Radio noise can leave an optical transceiver through the gap round the ferrule behind its port, and this part closes that gap. The ferrule is 6.4 x 2.5 mm and passes through the middle of a chamber in the plated metal housing. The chamber is 7.0 high and 12.4 wide at its floor, and 1.9 long there from the plastic port's rear face to the next wall. Draft opens it to 12.8 wide and 2.1 long where the housing's halves meet; in the upper half it is 13.0 wide and 2.2 long. The housing's two halves close on it in the direction of its height, so it must not hold them apart; the case runs from 0 to 70 °C, and 100,000 pieces are needed a year.

The gasket must touch metal above and below the ferrule and yield as the halves close. Conductive foam does both with little force, and a flat piece can be die cut from sheet.

It measures 12.6 x 8.6 in a chamber 12.4 wide at its floor and 7.0 high. The halves squeeze its height by 0.8 each, or 19%, so contact on top and bottom survives casting tolerances. At 2.0 thick it is also pressed lightly between the port and the wall near the floor, by 0.1. From about 3 above the floor the draft leaves it free there, by up to 0.2, and by as much at each side, so the seal rests on the contact at top and bottom. The slit left at each side is about 4 high. That is shorter than the 6.4 wide opening which the plastic ferrule fills, so it lets out less noise than the ferrule does.

The window is 6.4 x 2.5, the ferrule's own section, so no open ring is left. The outer corners have a radius of 0.5, which suits a steel-rule die.

The part in CadQuery (millimetres):

```python
"""EMI gasket."""

import cadquery as cq

GASKET = (12.6, 8.6)
GASKET_T = 2
SOFT_R = 0.5
MT = (6.4, 2.5)

result = (
    cq.Workplane("XY")
    .rect(*GASKET)
    .extrude(GASKET_T)
    .edges("|Z")
    .fillet(SOFT_R)
    .cut(cq.Workplane("XY").rect(*MT).extrude(GASKET_T))
)
```
